The rear bearing of a litter drum lies in an open saddle and must not jump out, yet the owner should free it by hand for washing. From the bearing's axis: the ring is 37 mm across and 7 wide. The saddle is 47 wide, stands up to 14 above the axis and ends 2 below it in ledges about 1.8 deep on both sides. It stands on a 3 mm plate, which also ends 14 above; from the plate's front face the bearing spans 4 to 11 and the saddle reaches 13. At worst a cat in the doorway and the drive's gear push the bearing up with 70 N. Litter dust and washing water get there. One is needed per product, 30,000 a year.

With no tools allowed, this becomes a springy bridge over the saddle. Acetal takes repeated bending and doesn't mind water, and one moulding does the whole job.

Two arms, 3 thick and 8 wide, hang from a roof that lies 0.1 above the bearing. Their hooks reach 0.8 under the ledges. To pass the saddle an arm bends by that much over 20.6 mm, a strain of 1.5 x 3 x 0.8 / 20.6² = 0.8%, which acetal takes again and again. Held down, each arm carries 35 N, which acts 2.1 beside its middle: 35 / 24 + 35 x 2.1 x 6 / (8 x 3²) = 8 MPa.

The arms are 3 thick to hold the bearing surely. The same offset bends each one outward by 35 x 2.1 x 20.6² / (2 x 2700 x 8 x 3³ / 12) = 0.3 mm, which leaves 0.5 of the hook under the ledge. Arms 2 thick would spread by 0.8 mm, all that the hook reaches, and only friction and the roof's own bending would then keep it there. To free an arm takes 3 x 2700 x 18 x 0.8 / 20.6³ = 13 N at the hook and less at the tip, which is light for the fingers. Acetal cracks from sharp inside corners, so these have a radius of 1 mm where the arms meet the roof, and of 0.2 at the hooks. The arm clears the saddle by only 0.2; on a larger radius the ledge's edge would ride up and push the arm outward.

Below the hooks the inner faces slope outward, so the clip spreads itself when pushed on. The tips flare out further for the fingers. The roof is 7 tall but cored to a channel, stiff without a thick lump. A tongue 30 wide drops 1.7 in front of the bearing's ring, above the plate's edge, where the open saddle gives no support.

The part in build123d (millimetres):

```python
"""Bearing clip. It holds the bearing down in its saddle; the arms are spread by hand to lift the drum out.
The origin is on the bearing's axis, 3.3 behind the plate's front face; y points up, and z from the plate toward the bearing."""

from build123d import *

DRAFT, FINE_DRAFT = 1, 0.6  # degrees: walls and posts; screw bosses, ribs and bores
BEARING_D = 37
SADDLE_W = 47
CATCH_Y = -2
ARM_T = 3  # thinner arms spread under the load until the hooks let go
ARM_R, HOOK_R = 1, 0.2  # inside corners at the arms' roots and at the hooks, where the arm's play beside the saddle is the limit
FLIP = Rot(180, 0, 0)


def block(width, length, root, tip, corner=0, draft=DRAFT):
    """A drafted rib or box along z, width by length at its root."""
    with BuildPart() as part:
        with BuildSketch():
            RectangleRounded(width, length, corner) if corner else Rectangle(width, length)
        extrude(amount=abs(tip - root), taper=draft)
    return Pos(0, 0, root) * (part.part if tip > root else FLIP * part.part)


arm, roof, tip = SADDLE_W / 2 + 0.2, BEARING_D / 2 + 0.1, CATCH_Y - 11
side = [(arm + ARM_T, roof + 7), (arm + ARM_T, CATCH_Y - 5), (arm + ARM_T + 2, tip), (arm + 2, tip), (arm - 1, CATCH_Y - 1), (arm - 1, CATCH_Y + 0.05), (arm, CATCH_Y + 0.05), (arm, roof)]
with BuildPart() as clip:
    with BuildSketch() as outline:
        Polygon(*([(-x, y) for x, y in side] + side[::-1]), align=None)
        fillet(outline.vertices().filter_by(lambda v: abs(v.Y - roof) < 0.01), ARM_R)
        fillet(outline.vertices().filter_by(lambda v: abs(v.Y - CATCH_Y - 0.05) < 0.01 and abs(v.X) > arm - 0.1), HOOK_R)
    extrude(amount=8, taper=FINE_DRAFT)
    add(Pos(0, roof + 3.5, 0) * block(2 * arm, 3, 9, 2.4), mode=Mode.SUBTRACT)  # the roof is a channel
    with BuildSketch():
        with Locations((0, roof + 1)):
            Rectangle(30, 5.6)  # tongue in front of the bearing
    extrude(amount=-2.4)

result = clip.part
```
